We need a ring that keeps a thin spring-loaded gear from sliding off its hub in a robot's elbow, 1,000 a year. The screws that fasten the hub's own gear to its shaft go through it.

All heights run from the hub's end face. The shaft in the middle is 75 mm in diameter and the hub 98 mm. Ten M4 cap screws stand on an 83 mm circle, evenly spaced; their heads are 4 mm high. The thin gear turns a little round the hub. Its web lies 0.1 mm below the end face, in a recess 112 mm across. A wheel on another shaft runs past 7.9 mm above the end face and reaches in to a radius of 43 mm, over the screw heads.

Spur teeth give no steady thrust, so the ring carries only the screws' clamping force and light rubbing, in oil.

Height decides this part. Sheet of 2 mm plus the 4 mm heads ends 6 mm above the hub, 1.9 mm below the passing wheel. A 3 mm sheet would leave only 0.9 mm.

The ring is flat, so it is laser cut from S355 and needs no machining. It is tumbled to take off the burrs, as the gear rubs on it, and then blackened.

An outside diameter of 110 mm overlaps the gear's web by 6 mm all round and stays 1 mm clear of the recess wall. The 75.4 mm bore slips over the shaft. Ten 4.5 mm holes on the 83 mm circle take the screws. They press the ring hard on the hub's end, so the gear keeps its 0.1 mm of play however tight they are.

The part in CadQuery (millimetres):

```python
"""Scissor retainer. The hub's end face lies at z = -12.1, and the brief's heights run from there toward -z."""

import cadquery as cq

M4_CLEARANCE = 4.5  # ISO 4762 screws
RUN = 0.1  # end play of the thin gear under the ring
SEAL_75_BORE = 75
SHEET = 2
SCISSOR_WEB, RETAINER_D = -12, 110

retainer = (
    cq.Workplane("XY", origin=(0, 0, SCISSOR_WEB - RUN - SHEET))
    .circle(RETAINER_D / 2)
    .circle((SEAL_75_BORE + 0.4) / 2)
    .polarArray(83 / 2, 18, 360, 10)
    .circle(M4_CLEARANCE / 2)
    .extrude(SHEET)
)

result = retainer
```
